On a floating laboratory platform, the tail of a compressed-air bottle must be gripped and the rear of a deck supported at the same spot. Design the lower half of that support. From the base disc's top and the platform's axis: an M5 bolt from above at radius 154 mm and an M3 screw from below at 166 mm hold it down. The bottle's adapter, 32 mm in diameter, lies radially 67 mm up, from radius 104 to 156 mm. A cap closes over it with its flat face 0.4 mm above the adapter's axis, and four M4 screws come down at radii 133 and 148 mm, 25 mm to each side. A hand knob turns 38 mm from the centreline. Lifting by the deck can put 51 N upwards on the cap, at radius 95 mm. Two a year.

One piece does both jobs: a leg whose top is half a clamp. The 32 mm bore matches the adapter, and the top face stops 0.4 mm below its axis. That leaves a 0.8 mm gap to the cap, so the screws squeeze the adapter before the faces can meet.

The ears reach 33 mm to each side, 5 mm short of the knob, and hold four M4 inserts. I print the leg in PETG upright on its foot. The ears flare at 51° from vertical, so they need no support.

Upright printing puts lifting loads across the layers, so I check that. Just above the foot, counting only the walls beside the 13 mm bolt well, 51 N × 60 mm / 3,300 mm³ is 0.9 MPa, which the layers bear easily. A nut for the M3 screw slides in from the outer face.

The part in OpenSCAD (millimetres):

```openscad
// Rear leg. The platform's axis is z, and the base disc's top is at z = 40.

$fn = 96;
eps = 0.01;

CLEAR_M3 = 3.4;
CLEAR_M5 = 5.5;
INSERT_M4 = [5, 6];
BASE_D = 350;
BASE_TOP = 40;
LEG_W = 31;
LEG_EDGE = 1.2;
LEG_FOOT = [[138, 63], [138, BASE_TOP], [172, BASE_TOP], [171, 64]];
LEG_BOLT_R = 154;
LEG_WELL_D = 13;
LEG_WELL_FLOOR = 52;
LEG_TOE_R = 166;
LEG_NUT_Z = 45;
CLAMP_SPAN = [124, 157];
CLAMP_HALF_W = 33;
CLAMP_GAP = 0.8;
CLAMP_EAR_Z = 99;
CLAMP_SCREWS = [for (r = [133, 148], y = [-25, 25]) [r, y]];
DECK_UNDER = 176;
BOTTLE_Z = 107;
ON_OFF_D = 32;

split = BOTTLE_Z - CLAMP_GAP / 2;

// The span of that width.
function about(width, middle = 0) = [middle - width / 2, middle + width / 2];

// The point at t on the line from a (t = 0) through b (t = 1).
function along(a, b, t) = a + (b - a) * t;

module block(x, y, z) {
    translate([x[0], y[0], z[0]])
        cube([x[1] - x[0], y[1] - y[0], z[1] - z[0]]);
}

module posts(d, points, span) {
    for (p = points)
        translate([p[0], p[1], span[0]])
            cylinder(d = d, h = span[1] - span[0]);
}

// A YZ outline, extruded over a span of x.
module prism_x(outline, span) {
    translate([span[0], 0, 0])
        rotate([90, 0, 90])
            linear_extrude(span[1] - span[0])
                polygon(outline);
}

// A convex XZ outline, extruded to the leg's width with chamfered sides.
module chamfered_slab(outline) {
    rotate([90, 0, 0])
        hull() {
            linear_extrude(LEG_W - 2 * LEG_EDGE, center = true)
                polygon(outline);
            linear_extrude(LEG_W, center = true)
                offset(delta = -LEG_EDGE)
                    polygon(outline);
        }
}

// Two convex slabs run past the top and bottom, which are cut off square.
module leg_blank() {
    ear = [CLAMP_SPAN[1], CLAMP_EAR_Z];
    back = [CLAMP_SPAN[0], 84];
    shin_top = along(LEG_FOOT[3], ear, 1.5);
    heel = along(back, LEG_FOOT[0], 2);

    intersection() {
        union() {
            chamfered_slab([
                along(LEG_FOOT[0], LEG_FOOT[1], 2),
                along(LEG_FOOT[3], LEG_FOOT[2], 2),
                LEG_FOOT[3],
                shin_top,
                [LEG_FOOT[0][0], shin_top[1]]
            ]);
            chamfered_slab([
                back,
                heel,
                [CLAMP_SPAN[1], heel[1]],
                [CLAMP_SPAN[1], split + 10],
                [CLAMP_SPAN[0], split + 10]
            ]);
        }
        block([CLAMP_SPAN[0] - 10, LEG_FOOT[2][0] + 10], about(LEG_W + 2), [BASE_TOP, split]);
    }
}

module clamp_ears() {
    inner = LEG_W / 2 - LEG_EDGE;
    prism_x([
        [inner, 84], [CLAMP_HALF_W, CLAMP_EAR_Z], [CLAMP_HALF_W, split],
        [-CLAMP_HALF_W, split], [-CLAMP_HALF_W, CLAMP_EAR_Z], [-inner, 84]
    ], CLAMP_SPAN);
}

module leg_foot() {
    nut_top = LEG_NUT_Z + 2.7;
    posts(LEG_WELL_D, [[LEG_BOLT_R, 0]], [LEG_WELL_FLOOR, DECK_UNDER]);
    posts(CLEAR_M5, [[LEG_BOLT_R, 0]], [BASE_TOP - eps, LEG_WELL_FLOOR + eps]);
    posts(CLEAR_M3, [[LEG_TOE_R, 0]], [BASE_TOP - eps, LEG_WELL_FLOOR]);
    block([LEG_TOE_R - 3.4, BASE_D / 2], about(5.8), [LEG_NUT_Z, nut_top]);  // takes an M3 nut
    prism_x([
        [-2.9, LEG_NUT_Z], [2.9, LEG_NUT_Z],
        [2.9, nut_top], [0, nut_top + 2.9], [-2.9, nut_top]
    ], about(6.8, LEG_TOE_R));
}

module clamp_bore() {
    translate([CLAMP_SPAN[0] - 20, 0, BOTTLE_Z])
        rotate([0, 90, 0])
            cylinder(d = ON_OFF_D, h = CLAMP_SPAN[1] - CLAMP_SPAN[0] + 40);
}

difference() {
    union() {
        leg_blank();
        clamp_ears();
    }
    clamp_bore();
    leg_foot();
    block([LEG_BOLT_R, BASE_D / 2], about(LEG_WELL_D - 2), [88, CLAMP_EAR_Z]);  // the well's lip is cut back to a bead's width
    posts(INSERT_M4[0], CLAMP_SCREWS, [split - INSERT_M4[1] - 1.5, split + eps]);
}
```
